A towing post stands square on the front plate of a vehicle's welded aluminium frame. Alone, it would bend the plate; braces must lead its load toward the frame's four corners.

- The post is a tube 100 mm across and 454 mm long.
- The frame's inner corners lie 339 mm from the post's axis, on the diagonals.
- A line pulls on the post's end, 522 mm from the plate, with 10 kN at 30° to the post's axis: 8.7 kN straight ahead and 5 kN sideways in any direction.
- The post has its own weld all round its foot, which must stay whole.
- A domed cover leaves a radius of 429 mm at the plate and 326 mm at 260 mm ahead of it.
- Eight a year, in sea water.

The line bends the post's foot with 5 kN x 522 mm = 2.6 kN m. A flat triangular plate on each diagonal carries this outward. Between the tips of two opposite ones, 630 mm apart, it becomes a pair of forces of about 4 kN, close to the frame's stiff corners instead of in the middle of the plate. The pull ahead adds up to 8.7 / 4 = 2.2 kN to each, so the most loaded one bears about 6.3 kN. The 14 x 10 mm tip couldn't carry that alone: it would bear 45 MPa in shear, and 5052 softened by welding yields at about 65 MPa in tension but 38 in shear. The weld to the front plate runs on inward, though, and spreads the load. If its outer 50 mm take it all, the pair is 580 mm apart and the force 6.7 kN. Where the brace is 63 mm high, at the inner end of that stretch, this gives 6.7 kN x 25 mm = 0.17 kN m, or 25 MPa in bending, and 11 MPa in shear.

Each is laser-cut from 10 mm 5052-H32, which welds well and needs no further machining. It runs 260 mm along the post and reaches 315 mm from the axis, 24 mm short of the corner and well under the cover.

The inner corner is cut off by 14 mm both ways, so the plate passes over the post's own weld. Both tips end in a blunt 14 mm edge: a sharp point would melt away under the torch and leave a poor end to the weld.

CAD program (FreeCAD, mm):

```python
"""Nose gusset."""

import FreeCAD as App
import Part
from FreeCAD import Vector

GUSSET_T = 10
GUSSET_REACH = 315
GUSSET_LENGTH = 260
GUSSET_TOE = 14
SPINE_D = 100
Z = Vector(0, 0, 1)


def outline(*points):
    corners = [Vector(x, y, 0) for x, y in points]
    return Part.Face(Part.makePolygon(corners + corners[:1]))


root = SPINE_D / 2
# its heel is cut away round the post's own weld
gusset = outline(
    (0, root + GUSSET_TOE),
    (GUSSET_TOE, root),
    (GUSSET_LENGTH, root),
    (GUSSET_LENGTH, root + GUSSET_TOE),
    (GUSSET_TOE, GUSSET_REACH),
    (0, GUSSET_REACH),
).extrude(Z * GUSSET_T)

result = gusset
Part.show(result)
```
